On an outrunner motor that turns clockwise seen from above, the cap joins shaft, magnet ring and propeller. 6,000 a year. Heights are from the motor's mounting face.

- Shaft: 2.02 mm across, pressed in from below, with a nose tapering over 1 mm. Its top is at 17.3.
- Upper bearing: its inner ring, 3.1 mm across, ends at 12.3 and stops the cap. The shield round it stands still and ends at 12.2; the flange, from 4.2 mm across outward, stands still too and ends at 12.3.
- Steel ring: 21 mm bore to H6, 23 mm outside, 10 mm high, top at 14.1. It is pressed on with retaining compound. It must be held firmly and run true.
- Fourteen magnets, 3.3 mm wide and 1.2 mm thick, stand inside the ring with their tops at 12.3. They need even spacing.
- The stator, 18 mm across, ends at 11.7. Its winding, 16.2 mm across, reaches up to 13.0.
- Propeller: hub 5 mm high with a 5.1 mm bore, clamped by an M5 nut at 1.2 N m. Drag must not loosen the nut.
- Lift 3 N, torque 0.05 N m, 25,300 rpm. Cooling air must get through.

On a clockwise rotor, drag would undo an ordinary nut, so the M5 stud has a left-hand thread. Stud and cap are one piece of aluminium 6061-T6: turned, so that ring, shaft and propeller share an axis, then milled.

The nut's 1.2 N m pulls with about 1.2 / (0.2 x 0.005) = 1,200 N. The thread relief, 3.9 mm across, sees 100 MPa from that, and torsion adds to it. I therefore end the shaft's bore 1.9 mm below the relief, so that it is solid, and round its corners by 0.5 mm. The propeller seats at 15.7 on a face 10 mm across, and its hub ends where the thread begins.

The ring presses on a 21.03 mm spigot up to a shoulder at 14.1. With the spigot turned to h6, the press is 0.004 to 0.03 mm. Aluminium shrinks more than steel, here by 0.005 mm over 20 K, so in the cold the loosest press is gone and the retaining compound must hold the ring. Below the spigot, fourteen slots 3.4 mm wide leave fingers that space the magnets. The inside is hollowed 18.6 mm wide, which clears the stator by 0.3 mm all round, and up to 13.6, which is 0.6 mm above the winding. The boss round the shaft, 3.6 mm across, stops on the bearing's inner ring and clears the shield by 0.1 mm. Five curved vents let air through and keep the balance.

CAD program (FreeCAD, mm):

```python
"""Rotor cap LH. The bell's cap with the propeller stud, which is solid from well below its relief; fingers on the spigot space the magnets.
Right-hand and left-hand caps differ only in their thread."""

import math
import FreeCAD as App
import Part
from FreeCAD import Vector

MOTOR_D = 23
MOTOR_L = 26.7
STATOR_D = 18
STATOR_H = 6
STATOR_Z = 5.7
TUBE_TOP = STATOR_Z + STATOR_H
BEARING_LIP = 0.6
POLES = 14
MAGNET_W = 3.3
RING_BORE = 21
PRESS = 0.03
CAP_Z = TUBE_TOP + BEARING_LIP
RING_TOP, CAP_RIM, CAP_CROWN, PROP_Z = 14.1, 14.6, 15.3, 15.7
CAP_ROOM_D, CAP_ROOM_Z, CAP_SEAT_D = 18.6, 13.6, 10
CAP_VENTS, CAP_VENT_R, CAP_VENT_W, CAP_VENT_SPAN = 5, 7.3, 3.2, 26
CAP_BORE, CAP_DRILL, CAP_BORE_DEPTH, CAP_REAM_DEPTH, CAP_BOSS_D = 2, 1.85, 5, 4.5, 3.6
SHAFT_TOP = CAP_Z + CAP_BORE_DEPTH
FINGER_H, FINGER_GAP = 1.2, MAGNET_W + 0.1
STUD_D = 5
STUD_RELIEF = 3.9
RELIEF_Z = 19.2
RELIEF_W = 1.5
STUD_FILLET = 0.5

ORIGIN, AXIS = Vector(0, 0, 0), Vector(0, 0, 1)


def polyline(*points):
    """Straight edges through (radius, height) points."""
    return Part.makePolygon([Vector(x, 0, z) for x, z in points]).Edges


def arc(a, b, c):
    return Part.Arc(a, b, c).toShape()


def kidney(radius, width, span):
    """A curved slot about the origin, centred on +x."""
    half, r = math.radians(span / 2), width / 2

    def polar(distance, angle):
        return Vector(distance * math.cos(angle), distance * math.sin(angle), 0)

    inner, outer = radius - r, radius + r
    end_tip = polar(radius, half) + polar(r, half + math.pi / 2)
    start_tip = polar(radius, -half) + polar(r, -half - math.pi / 2)
    return Part.Face(Part.Wire([
        arc(polar(outer, -half), polar(outer, 0), polar(outer, half)),
        arc(polar(outer, half), end_tip, polar(inner, half)),
        arc(polar(inner, half), polar(inner, 0), polar(inner, -half)),
        arc(polar(inner, -half), start_tip, polar(outer, -half)),
    ]))


spigot, stud, rim, tips, reamed = (RING_BORE + PRESS) / 2, STUD_D / 2, MOTOR_D / 2, CAP_Z - FINGER_H, CAP_Z + CAP_REAM_DEPTH

# The relief's root fillets
root, relief_top = STUD_RELIEF / 2, RELIEF_Z + RELIEF_W
fillet_x = root + STUD_FILLET
low, high = RELIEF_Z + STUD_FILLET, relief_top - STUD_FILLET
d = STUD_FILLET * math.sqrt(0.5)

section = polyline(
    (root, high), (root, low))
section = (
    polyline((0, SHAFT_TOP), (CAP_DRILL / 2, SHAFT_TOP), (CAP_DRILL / 2, reamed), (CAP_BORE / 2, reamed), (CAP_BORE / 2, CAP_Z), (CAP_BOSS_D / 2, CAP_Z), (CAP_BOSS_D / 2, CAP_ROOM_Z),
             (CAP_ROOM_D / 2, CAP_ROOM_Z), (CAP_ROOM_D / 2, tips), (spigot - 0.3, tips), (spigot, tips + 0.3), (spigot, RING_TOP), (rim, RING_TOP), (rim, CAP_RIM),
             (CAP_SEAT_D / 2 + 0.4, CAP_CROWN), (CAP_SEAT_D / 2, PROP_Z), (stud, PROP_Z), (stud, RELIEF_Z), (fillet_x, RELIEF_Z))
    + [arc(Vector(fillet_x, 0, RELIEF_Z), Vector(fillet_x - d, 0, low - d), Vector(root, 0, low))]
    + polyline((root, low), (root, high))
    + [arc(Vector(root, 0, high), Vector(fillet_x - d, 0, high + d), Vector(fillet_x, 0, relief_top))]
    + polyline((fillet_x, relief_top), (stud, relief_top), (stud, MOTOR_L - 0.5), (stud - 0.5, MOTOR_L), (0, MOTOR_L), (0, SHAFT_TOP))
)
cap = Part.Face(Part.Wire(section)).revolve(ORIGIN, AXIS, 360)

gap_l = RING_BORE - STATOR_D + 1
gap = Part.makeBox(gap_l, FINGER_GAP, FINGER_H, Vector(spigot - gap_l / 2, -FINGER_GAP / 2, tips))
cap = cap.cut([gap.rotated(ORIGIN, AXIS, i * 360 / POLES) for i in range(POLES)])

vent = kidney(CAP_VENT_R, CAP_VENT_W, CAP_VENT_SPAN).translated(Vector(0, 0, CAP_Z)).extrude(Vector(0, 0, PROP_Z - CAP_Z))
cap = cap.cut([vent.rotated(ORIGIN, AXIS, i * 360 / CAP_VENTS) for i in range(CAP_VENTS)])

result = cap
Part.show(result)
```
